- Guides a sliding rod on an arm strapped to the thumb's metacarpal, in a measuring glove.
- Datum: the middle of the rod's floor, x along the rod, z up.
- The rod is 3 mm wide and 4 high. It slides on a separate floor plate at z = 0, which lies on the arm. Bending the thumb's knuckle draws it out toward -x; at the knuckle's stop, 65°, only 7 mm of it are left in the guide.
- The arm offers a seat 20 mm long and 10.6 wide, with four M1.6 × 5 screws from below at x = ±7.5, y = ±3.4. They reach z = 3.1.
- A forced thumb twists the rod sideways in here with up to 1.7 N m. With the knuckle at its stop, it also rolls the rod about x with about 1.5 N m.
- Three 0.6 mm sensor wires cross over one side.
- No grease, and sweat is normal.
- Volume: 10 a year.

A sideways 1.7 N m over the seat's full 20 mm presses each end of the channel with at least 85 N. Thin free-standing walls would spread, so both are screwed down at both ends. Each screw takes about 1,700/(4 × 8.2) = 52 N in shear.

That is for a straight thumb, with the rod all the way through. With the knuckle at its stop, the thumb's tip strap is only about 44 mm ahead of the 7 mm that are left, but 76 mm under the rod. So 20 N sideways on it twist the rod with 20 × 44 = 880 N mm, and the 7 mm press with at least 880/7 = 126 N at each end. They also roll the rod about its length with 20 × 76 = 1,520 N mm. The walls meet that first, over the rod's 4 mm of height, with about 1,520/4 = 380 N on each. The two screws at x = -7.5 stand beside that stretch, but neither the walls nor the screws' threads are proven for it: load a first guide so, with the rod drawn out, before the glove is worn.

The section is a hump between two flanges. The channel is 3.1 by 4.12 mm. Up to 3.3 mm the flanges back its walls out to the full 10.6 mm width, and they end just above the screws' tips at 3.1. Above that only a 5.7 mm hump remains, with a roof of about 1.5 mm, which leaves the wires room at the side.

PTFE-filled acetal slides dry on the rod. The guide is milled from bar in two set-ups; ten a year rule out a mould.

CAD program (CadQuery, mm):

```python
"""Thumb guide. A hump over the rod, between two low flanges; the knuckle's wires pass over one of them."""

import cadquery as cq

EDGE_R = 0.6
M16 = 1.6
CHANNEL_W = 3.1
CHANNEL_H = 4.12
GUIDE_H = 5.6
GUIDE_WALL = 1.3
GUIDE_SIDE = 5.3
GUIDE_FLANGE = 3.3
GUIDE_NEAR = -CHANNEL_W / 2 - GUIDE_WALL
THUMB_LENGTH = 20
THUMB_SCREWS = [(x, y) for x in (7.5, -7.5) for y in (3.4, -3.4)]  # on the arm: both walls are screwed down at both ends
LOW = (True, True, False)


def guide_block(length, screws):
    """The block's plan, alike on both sides of the rod."""
    return (
        cq.Workplane("XY")
        .box(length, 2 * GUIDE_SIDE, GUIDE_H, centered=LOW)
        .edges("|Z")
        .fillet(EDGE_R)
        .faces(">Z")
        .workplane(origin=(0, 0, GUIDE_H))
        .pushPoints(screws)
        .hole(M16)
        .cut(cq.Workplane("XY").box(length, CHANNEL_W, CHANNEL_H, centered=LOW))
    )


above_flanges = (
    cq.Workplane("XY", origin=(0, 0, GUIDE_FLANGE))
    .rarray(1, GUIDE_SIDE - 2 * GUIDE_NEAR, 1, 2)
    .box(THUMB_LENGTH, GUIDE_SIDE, GUIDE_H, centered=LOW)
)

result = guide_block(THUMB_LENGTH, THUMB_SCREWS).cut(above_flanges)
```
